- Housing and fixed ring gear for the two faster planetary stages of a nutrunner.
- Datum: front face, z rearward; 0° is the cable side. The motor flange seats at z = 67.
- Front neighbour: spigot 56 × 4.8 with O-ring, and behind it a 52 × 7 bearing at z = 5 to 12.
- Planets, 16 teeth, module 0.9, pressure angle 20°, profile shift +0.35, at radius 16.5: one row at z = 20.6 to 36.6, one at 47.7 to 57.7. They need a 52-tooth ring. Their carriers, 45.9 mm in diameter, turn inside its teeth.
- A 51.8 mm thrust plate, 0.91 mm thick, behind the second row is held by a circlip for a 52 mm bore.
- The motor's spigot, 51.95 mm with O-ring, enters 4.8 mm from the rear.
- Three M8 screws pass at radius 37.5, 180° and ±40°; a plug stem passes at radius 36, 0°. A 5 mm dowel enters each end at radius 37, 20°.
- Torque across the front joint: 56 N m, 68 N m at the drive's limit.
- Next spindle 70 mm away. Make 400 a year.

Both stages can share one set of internal teeth, so I cut a single ring of 52 teeth for both. It is 45.8 mm long, with 46.3 mm at the tips and 50.3 mm at the roots.

Broaching suits such teeth, but the tool must pass right through. The seats at both ends, 52 mm and larger, lie outside the root diameter, so nothing stands in its way. The case is turned and milled from tempered 42CrMo4. Its teeth are then induction hardened, which leaves the body tough, and the seats are ground afterwards so that they stay concentric.

Round the bore, the wall is thinnest at the 56 mm front end: 3 mm to the flats, which stand 62 mm apart. Across the row the section grows to 88 mm, where the screws and the lead pass in 8.5 mm holes. Both dowel holes are 5.03 mm, a sliding fit, so the case comes off without pulling the dowels. The outside is blackened.

The model, in CadQuery:

```python
"""Gear case."""

import math
import cadquery as cq

Z_RING = 355
Z_CASE = 387
Z_FLANGE = 454
STACK_W = 62
STACK_D = 88
SCREW_ANGLES = (40, 180, -40)
NOSE_SCREW_R = 35  # the lug's rounding is centred at this radius
STACK_SCREW_R = 37.5
STACK_SCREW_HOLE = 8.5
DOWEL_R, DOWEL_ANGLE = 37, 20  # one dowel clocks each joint of the gear housings
CABLE_X = 36  # the transducer's cable runs here, through the stack and the channel
EDGE = 0.4  # broken edges at the seams
LEAD = 0.5  # lead-in chamfers
BEARING_PLAY = 0.02
SEAT = 5  # depth of the counterbores that centre the housings
CARRIER_BEARING = (40, 52, 7)  # 61808 C3, which keeps its play on a k5 seat
PLANET_WASHER = (5.05, 10, 0.5)
GEAR_CLIP = (55, 2.15, 2, 6.7, 4.7, 2.5, 7.6)
MODULE = 0.9
PRESSURE_ANGLE = 20
RING_TEETH = 52
RING_SHIFT = 0.7
INPUT_FACE, PLANET_L = 10, 16  # the middle stage has one row of the long planets, the output stage two
RING_TIP, RING_ROOT = 46.3, 50.3
PIN_SLIP_D = 5.03
REAM_STOCK = 0.2
RING_DOWEL_L, MOTOR_DOWEL_L = 45, 18
DOWEL_SUNK, DOWEL_ROOM = 8, 0.8  # how deep a dowel of the stack is pressed, and the room at its free end
INPUT_CARRIER_T = 6
MIDDLE_CARRIER_T = 7
CHEEK_T = 3.5
CAGE_BEARING_BORE = CARRIER_BEARING[1] + BEARING_PLAY
END_PLAY = 0.1
RING_SPIGOT_D, CASE_BORE = 56, 52
Z_CAGE_BEARING = Z_CASE + SEAT
Z_CAGE_END = Z_CAGE_BEARING + CARRIER_BEARING[2] + 0.5
WINDOW_H = PLANET_L + 2 * END_PLAY
Z_MIDDLE_CARRIER, MIDDLE_CARRIER_L = Z_CAGE_END + 1, MIDDLE_CARRIER_T + WINDOW_H + CHEEK_T
Z_INPUT_CARRIER = Z_MIDDLE_CARRIER + MIDDLE_CARRIER_L + 1
Z_INPUT_PLANET = Z_INPUT_CARRIER + INPUT_CARRIER_T + PLANET_WASHER[2]
Z_THRUST_PLATE = Z_INPUT_PLANET + INPUT_FACE + END_PLAY
Z_GEAR_CLIP = Z_THRUST_PLATE + 1


def polar(radius, angle):
    return radius * math.cos(math.radians(angle)), radius * math.sin(math.radians(angle))


STACK_SCREWS = [polar(STACK_SCREW_R, a) for a in SCREW_ANGLES]
DOWEL = polar(DOWEL_R, DOWEL_ANGLE)
CABLE_WAY = (CABLE_X, 0)


def step_chamfer(height):
    return LEAD if height >= 1.5 else 0.3 if height >= 0.8 else 0


def lands(origin, start, *steps, inside=False, ends=(LEAD, LEAD)):
    """Corners (r, z) of a turned face, with z counted from the station origin. Each step is (diameter, station at which it ends);
    a pair of diameters is a taper. Proud corners are chamfered, the two ends by ends."""
    sign, corners = -1 if inside else 1, []
    radii = [tuple(v / 2 for v in d) if isinstance(d, tuple) else (d / 2, d / 2) for d, _ in steps]
    for k, ((r0, r1), (_, end)) in enumerate(zip(radii, steps)):
        c0 = ends[0] if k == 0 else step_chamfer(sign * (r0 - radii[k - 1][1]))
        c1 = ends[1] if k == len(steps) - 1 else step_chamfer(sign * (r1 - radii[k + 1][0]))
        for r, z in ((r0 - sign * c0, start), (r0, start + c0), (r1, end - c1), (r1 - sign * c1, end)):
            if not corners or math.dist(corners[-1], (r, z - origin)) > 1e-6:
                corners.append((r, z - origin))
        start = end
    return corners


def half_section(outside, inside=None):
    inside = inside or [(0, outside[0][1]), (0, outside[-1][1])]
    return cq.Workplane("XZ").polyline([*outside, *inside[::-1]]).close()


def groove(floor_d, mouth_d, z, width):
    """Section of a groove that starts at z, open a little past its mouth."""
    past = mouth_d / 2 + math.copysign(0.2, mouth_d - floor_d)
    return half_section([(floor_d / 2, z), (floor_d / 2, z + width)], [(past, z), (past, z + width)])


def shield():
    """The stack's section."""
    half, reach = STACK_W / 2, STACK_D / 2
    lug = reach - NOSE_SCREW_R
    flank = 180 - math.degrees(math.acos((half - lug) / NOSE_SCREW_R))
    crease = (math.sqrt(reach**2 - half**2), half)
    middle, shoulder = polar(half, (90 + flank) / 2), polar(half, flank)
    toe = (polar(lug, flank)[0] - NOSE_SCREW_R, polar(lug, flank)[1])
    return (
        cq.Workplane("XY")
        .moveTo(*crease)
        .lineTo(0, half)
        .threePointArc(middle, shoulder)
        .lineTo(*toe)
        .threePointArc((-reach, 0), (toe[0], -toe[1]))
        .lineTo(shoulder[0], -shoulder[1])
        .threePointArc((middle[0], -middle[1]), (0, -half))
        .lineTo(crease[0], -half)
        .threePointArc((reach, 0), crease)
        .close()
    )


def ream_drill(d):
    return round(d - REAM_STOCK, 1)


def drilled_depth(d, depth):
    """How deep the drill goes, from the face, for a thread or a reamed hole of that depth."""
    return depth + max(0.4 * d, 1.2)


def blind_hole(d, depth, drill):
    """Section of a tapped or reamed hole that goes down from z = 0, with the drilled hole and its point under it."""
    full = drilled_depth(d, depth)
    return half_section([(d / 2, 0), (d / 2, -depth), (drill / 2, -depth), (drill / 2, -full), (0, -full - 0.3 * drill)], [(0, 0)])


def reamed_tool(d, depth):
    return blind_hole(d, depth, ream_drill(d)).revolve()


def flank_angle(r, module, teeth, angle, shift, thinned):
    """Half the angle, in degrees, that an involute tooth spans at radius r."""
    alpha, pitch_r = math.radians(angle), module * teeth / 2
    roll = math.acos(min(pitch_r * math.cos(alpha) / r, 1))
    thick = module * (math.pi / 2 + 2 * shift * math.tan(alpha)) - thinned
    return math.degrees(thick / 2 / pitch_r + math.tan(alpha) - alpha - math.tan(roll) + roll)


def toothed(root_d, tip_d, module, teeth, angle, shift, thinned):
    """Outline of involute teeth, one of them on +x."""
    root, tip = root_d / 2, tip_d / 2
    flank = [(r, flank_angle(r, module, teeth, angle, shift, thinned)) for r in (root + (tip - root) * f for f in (0, 0.1, 0.35, 0.65, 1))]
    low, high, pitch = flank[0][1], flank[-1][1], 360 / teeth
    outline = cq.Workplane("XY").moveTo(*polar(root, -low))
    for k in range(teeth):
        mid = k * pitch
        outline = (
            outline.spline([polar(r, mid - a) for r, a in flank[1:]], includeCurrent=True)
            .threePointArc(polar(tip, mid), polar(tip, mid + high))
            .spline([polar(r, mid + a) for r, a in flank[-2::-1]], includeCurrent=True)
            .threePointArc(polar(root, mid + pitch / 2), polar(root, mid + pitch - low))
        )
    return outline.close()


RING_FORM = (RING_TIP - 0.2, RING_ROOT, MODULE, RING_TEETH, PRESSURE_ANGLE, RING_SHIFT, -0.02)
RING_L = Z_CASE - Z_RING
CASE_L = Z_FLANGE - Z_CASE
CASE_INSIDE = lands(Z_CASE, Z_CASE, (RING_SPIGOT_D, Z_CAGE_BEARING), (CAGE_BEARING_BORE, Z_CAGE_BEARING + CARRIER_BEARING[2]), (RING_TIP, Z_THRUST_PLATE), (CASE_BORE, Z_FLANGE), inside=True)
CASE_GROOVE = (GEAR_CLIP[0], CASE_BORE, Z_GEAR_CLIP + GEAR_CLIP[2] - GEAR_CLIP[1] - Z_CASE, GEAR_CLIP[1])
CASE_DOWEL_DEPTHS = RING_DOWEL_L - DOWEL_SUNK - RING_L + DOWEL_ROOM, MOTOR_DOWEL_L - DOWEL_SUNK + DOWEL_ROOM

front_dowel, rear_dowel = (reamed_tool(PIN_SLIP_D, depth) for depth in CASE_DOWEL_DEPTHS)

case = (
    shield()
    .extrude(CASE_L)
    .edges("<Z or >Z")
    .chamfer(EDGE)
    .cut(half_section(CASE_INSIDE).revolve())
    .cut(groove(*CASE_GROOVE).revolve())
    .cut(toothed(*RING_FORM).extrude(CASE_L))
    .cut(cq.Workplane("XY").pushPoints([*STACK_SCREWS, CABLE_WAY]).circle(STACK_SCREW_HOLE / 2).extrude(CASE_L))
    .cut(front_dowel.rotate((0, 0, 0), (1, 0, 0), 180).translate((*DOWEL, 0)))
    .cut(rear_dowel.translate((*DOWEL, CASE_L)))
)

result = case
```
